The centre of a 20-inch front wheel for a children's race bike; no brake acts on this wheel.

- Datum: the wheel's middle plane.
- Two sealed bearings, 10 × 26 × 8 mm, sit with their inner faces 30 mm each side of the datum. The axle between them is 14 mm thick.
- 32 spokes of 2 mm wire with 4 mm heads run straight out to the rim, where they seat at 217.6 mm radius in the middle plane. Each pulls up to 1,000 N.
- The hub must stay within 45 mm of the datum on each side.
- Landings put 1,800 N on the wheel.
- It is hosed down often, and should be light.
- Yearly need: 3,000.

I turn the hub from 6061 bar, since the shape is round throughout and 3,000 a year does not call for a forging. Each end has a bearing seat bored 8 mm deep and 0.01 mm under size for a press fit, with 3 mm of wall round it. Between the seats an 18 mm bore clears the axle.

The flanges are 54 mm across and 3 mm thick, with their inner faces 50 mm apart, to brace the rim sideways. Each has 16 holes of 2.5 mm on a 44 mm circle. Outside each hole 3.75 mm of metal is left, so 1,000 N shears about 22 mm², or 45 MPa, and a little more at the countersink.

The spoke heads lie outside and the elbows on the inner faces, in countersinks that spare the wire a sharp edge. These are drilled at a 12° slant, so that the drill passes outside the opposite flange.

The model, in CadQuery:

```python
"""Front hub."""

import cadquery as cq

TIGHT = 0.005


def turned(outline):
    """A piece turned about z. The outline (r, z) runs up the outside and down the bore."""
    return cq.Workplane("XZ").polyline(outline).close().revolve(360, (0, 0, 0), (0, 1, 0))


SPOKES = 32
SPOKE_HOLE = 2.5
ELBOW_SEAT, SEAT_SLANT = 4, 12  # the elbow lies in a countersink
FLANGE_IN, FLANGE_OUT, BARREL_R = 25, 28, 12
FRONT_HUB = dict(half=38, flange=27, circle=22)


def hub_outline(hub):
    half, flange = hub["half"], hub["flange"]
    barrel = [(BARREL_R, FLANGE_IN), (flange, FLANGE_IN), (flange, FLANGE_OUT)]
    plain = [(16, FLANGE_OUT), (16, half - 0.5), (15.5, half)]
    bore = [(13.3, half), (13 - TIGHT, half - 0.3), (13 - TIGHT, half - 8), (9, half - 8)]
    upper = barrel + plain
    return [*[(r, -z) for r, z in upper[::-1]], *upper, *bore, *[(r, -z) for r, z in bore[::-1]]]


def spoke_hole(hub):
    """Drilled from outside. A seat on a flange's inner face is sunk at a slant, past the other flange."""
    r, big = 1.5 / 2, (ELBOW_SEAT + 1.2) / 2
    seat = (
        turned([(0, -0.6), (big, -0.6), (r, big - r - 0.6), (r, 1.9), (0, 1.9 + 0.6 * r)])
        .rotate((0, 0, 0), (0, 1, 0), -SEAT_SLANT)
        .translate((hub["circle"], 0, FLANGE_IN))
    )
    return (
        cq.Workplane("XY", origin=(hub["circle"], 0, FLANGE_OUT))
        .circle(SPOKE_HOLE / 2)
        .extrude(-3.5)
        .union(seat)
    )


hub = FRONT_HUB

part = turned(hub_outline(hub))

# the spokes go to the two flanges by turns
upper_hole = spoke_hole(hub)
lower_hole = upper_hole.mirror("XY")
for k in range(SPOKES):
    drill = lower_hole if k % 2 else upper_hole
    part = part.cut(drill.rotate((0, 0, 0), (0, 0, 1), (k + 0.5) * 360 / SPOKES))

result = part
```
